Between a hoist's built-in motor and its gearbox body, one part must centre both and carry the motor's front bearing. Take the end face of the motor tube, 98 mm outside and 90 mm bore, as datum: the gearbox face with its 56 mm bore is 5 mm ahead, the 10 x 26 x 8 mm bearing reaches from 3 mm inside the tube to that face, and a 34 mm coupling hub starts at 10 mm. Long screws outside the tube clamp the stack together; the shaft runs at 2800 rpm with 0.85 Nm, the motor gets hot, and 60 units are built yearly.

Every surface that matters here is round and shares one axis, so the part is turned from 6061-T6. The stator-side spigot and the bearing seat are cut in one chucking, which keeps the rotor central in its air gap.

The 5 mm flange matches the tube's 98 mm outside and is clamped between tube and gearbox; it needs no screw holes of its own. On the motor side a spigot of 89.96 mm enters the tube by 3 mm. On the other side one of 55.96 mm enters the gearbox by 4 mm. Each has 0.04 mm of play and a chamfered edge.

The bearing seat is 25.99 mm across, a light press, and exactly 8 mm deep. A lip with a 20 mm bore stops the outer ring and lets the shaft through. The front ends at 9 mm, 1 mm short of the coupling hub.

The part in CadQuery (millimetres):

```python
"""Front shield."""

import cadquery as cq

B6000 = (10, 26, 8)
CLUTCH_ROOM = 56
MOTOR_D = 98
STATOR_D = 90
BORE_6000 = B6000[1] - 0.01
FRONT_SHIELD = [(20, 9), (20, 5), (BORE_6000, 5), (BORE_6000, -2.5), (27, -3), (STATOR_D - 1, -3), (STATOR_D - 0.04, -2.5), (STATOR_D - 0.04, 0), (MOTOR_D, 0), (MOTOR_D, 5), (CLUTCH_ROOM - 0.04, 5), (CLUTCH_ROOM - 0.04, 8.5), (CLUTCH_ROOM - 1, 9)]


def half_section(points):
    return cq.Workplane("XZ").polyline([(d / 2, z) for d, z in points]).close()


result = half_section(FRONT_SHIELD).revolve(360, (0, 0), (0, 1))
```
